- Seals the lid of a 10 litre tank in which disinfectant is turned to fog.
- Datum: centre of the tank's mouth, in mm.
- Mouth: 144 × 172, corners R10, in a flat moulded plastic top.
- Lid: flat, 194 × 212, corners R20.
- Ten screws at (±85, 0), (±84, ±84), (±30, ±96). Each passes a hard spacer, 8 outside and 5 high, that stops the lid 5 above the tank.
- The tank's top may be slightly wavy.
- Slight pressure from a blower; splashes while the robot drives.
- Hypochlorous acid, hydrogen peroxide and chlorine dioxide.
- The lid is opened for service.
- 300 a year.

A moulded tank top is not truly flat, so the seal must be soft and fairly thick. Closed-cell silicone sponge follows the waves, keeps liquid out of its cells and stands the oxidising solutions.

The sheet is 7 mm thick. The spacers stop the lid at 5 mm, a squeeze of 2/7 = 29 %, however hard the screws are tightened. That presses out the waves and leaves the foam able to recover when the lid is opened.

The ring fills the whole land between mouth and lid edge: 25 mm at the sides and 20 mm at the ends. Ten holes of 8.2 mm clear the spacers. The narrowest foam beside a hole is 5.9 mm, at the ends, and it lies on both sides, so the seal passes unbroken inside every screw. It is a flat shape in soft sheet, so a steel-rule die cuts outline, mouth and holes in one stroke.

The part in build123d (millimetres):

```python
"""Lid gasket."""

from build123d import *

MOUTH = (144, 172)
LID = (194, 212)
GASKET_T = 7
LID_SPACER = (8, 5)
LID_SCREWS = [(85, 0), (84, 84), (30, 96)]
SIDES = (-1, 1)


def both(points):
    """The points and their mirror images across x = 0."""
    return [(side * x, y) for x, y in points for side in SIDES]


def rounded_polygon(corners):
    """A face from corners (x, y, radius)."""
    with BuildSketch() as outline:
        Polygon(*[c[:2] for c in corners], align=None)
        for x, y, r in corners:
            if r:
                fillet(outline.vertices().sort_by_distance((x, y, 0))[0], r)
    face = outline.face()
    return face if face.normal_at().Z > 0 else -face


def symmetric(corners):
    """The same from the corners of its right half."""
    return rounded_polygon([*corners, *[(-x, y, r) for x, y, r in reversed(corners)]])


LID_BOLTS = both(LID_SCREWS + [(x, -y) for x, y in LID_SCREWS if y])


def tank_mouth():
    return symmetric([(MOUTH[0] / 2, k * MOUTH[1] / 2, 10) for k in SIDES])


def lid_outline():
    return symmetric([(LID[0] / 2, k * LID[1] / 2, 20) for k in SIDES])


outline = lid_outline() - tank_mouth()
holes = [(LID_BOLTS, LID_SPACER[0] + 0.2)]
thickness = GASKET_T

with BuildPart() as plate:
    extrude(outline, thickness, dir=(0, 0, 1))
    for points, d in holes:
        with Locations(*points):
            Hole(d / 2)

result = plate.part
```
